Under each wing of a survey drone, an opening gives access to the aileron's servo and its plug. A lid is wanted that keeps grass and spray out and comes off for repairs. In mm from the servo's output axis: x along the span toward the plug, y aft.

- The wing's underside is flat here.
- Servo opening: x -4 to 35, y -26.5 to 17. Plug opening, joined to it: x 35 to 63, y -17.5 to -6.5.
- The servo's arm, 2 thick and about 6 wide, comes out through the lid at x 0. It turns about 54° each way round an axis 6.5 above the wing's surface. Outside the lid, the bent end of a 2 mm pushrod goes through the arm's tip, 9 across in x, and a push-on clip keeps it there.
- The lid lies in the airstream at up to 25 m/s, in sun and drizzle.
- 600 a year, two to an aircraft.

A flat lid on a flat skin needs no forming, so it is laser-cut from 1 mm ASA sheet, which stands sunlight. It is thin enough to lie on the skin without a recess, and transfer tape holds it, so it peels off with no screws to undo. The pushrod's bent end is wider than the lid's slot, so its clip must first be prised off and the rod unhooked from the arm.

One plate covers both openings. At 77 × 51 mm it laps their edges by at least 3.5 mm, which is the tape's land. The corners have a 4 mm radius so that they don't lift in the wind.

The arm needs a slot. At the lid's outer face, 7.5 mm below the axis, its edge swings out to 7.5 × tan 54° + 3/cos 54° = 15.4 mm. A slot 34 mm long clears that by more than 1 mm at each end. It is 5 mm wide, 1.5 mm clear of the arm on both sides, and so lets in little dirt.

The model, in FreeCAD:

```python
"""Aileron cover."""

import FreeCAD as App
import Part
from FreeCAD import Vector

COVER_T = 1
AILERON_COVER, AILERON_SLOT = (-9, 68, -30, 21), 34  # also over the servo's plug

u0, u1, v0, v1 = AILERON_COVER
cover = Part.makeBox(u1 - u0, v1 - v0, COVER_T, Vector(u0, v0, 0))
corners = [e for e in cover.Edges if e.BoundBox.ZLength > COVER_T / 2]
cover = cover.makeFillet(4, corners)

r = 5 / 2
h = AILERON_SLOT / 2 - r  # to the centres of the slot's round ends
slot = Part.Wire([
    Part.LineSegment(Vector(r, -h, 0), Vector(r, h, 0)).toShape(),
    Part.Arc(Vector(r, h, 0), Vector(0, h + r, 0), Vector(-r, h, 0)).toShape(),
    Part.LineSegment(Vector(-r, h, 0), Vector(-r, -h, 0)).toShape(),
    Part.Arc(Vector(-r, -h, 0), Vector(0, -h - r, 0), Vector(r, -h, 0)).toShape(),
])
cover = cover.cut(Part.Face(slot).extrude(Vector(0, 0, COVER_T)))

result = cover
Part.show(result)
```
